- Outer case of a separate mains power unit that stands on the bench beside a machine.
- Datum: the middle of the case's underside; x across, y to the rear.
- A metal tray, 151.4 wide, 254 long and 43.4 mm high, slides in from the rear. Its upturned ends form the front and rear of the unit.
- The tray carries a power supply whose M4 threads, 5 mm deep, are at (±25, -90) and (±25, 60). They begin 1.2 mm above the tray's underside.
- The tray has an M4 earth nut at (0, 112).
- M4 x 8 screws with 0.5 mm toothed washers are used from below.
- Every metal part that can be touched must be earthed.
- Someone will set a 4 kg workpiece on top.
- 10,000 a year.

With both ends closed by the tray, the case can be a plain sleeve. An extrusion in 6063-T6 has no seam and needs only sawing and five holes.

The sleeve is 156 x 48 mm outside with 2 mm walls. The tray has 0.3 mm of play at each side and 0.6 mm above. At 255 mm long, the sleeve covers the tray's ends by 0.5 mm each.

40 N along the middle of the top gives 40 x 152 / 4 = 1,520 N mm on 255 x 2² / 6 = 170 mm³, or 9 MPa, and a sag of about 0.25 mm.

Four 4.5 mm holes let the supply's screws clamp case, tray and supply together. Through washer, case and tray, an M4 x 8 screw still has 4.3 mm of thread. The fifth hole is for the case's own earth screw. Anodising insulates, so the toothed washers must cut through it. The sawn ends are square and need their edges broken.

CAD program (OpenSCAD, mm):

```openscad
// Power case.

$fn = 96;

M4_CLEAR = 4.5;
POWER_W = 156;
POWER_L = 255;
POWER_H = 48;
POWER_WALL = 2;
SUPPLY_Y = -15;
SUPPLY_HOLES = [for (x = [-25, 25], y = [-75, 75]) [x, SUPPLY_Y + y]];
CASE_EARTH = [0, 112];

eps = 0.01;

module power_section(w, h, r) {
    offset(r = r)
        square([w - 2 * r, h - 2 * r], center = true);
}

module outer() {
    power_section(POWER_W, POWER_H, 2);
}

module inner() {
    power_section(POWER_W - 2 * POWER_WALL, POWER_H - 2 * POWER_WALL, 0.5);
}

module case() {
    translate([0, 0, POWER_H / 2])
        rotate([90, 0, 0])
            linear_extrude(height = POWER_L, center = true)
                difference() {
                    outer();
                    inner();
                }
}

module holes() {
    for (p = concat(SUPPLY_HOLES, [CASE_EARTH]))
        translate([p[0], p[1], -eps])
            cylinder(d = M4_CLEAR, h = POWER_WALL + 2 * eps);
}

difference() {
    case();
    holes();
}
```
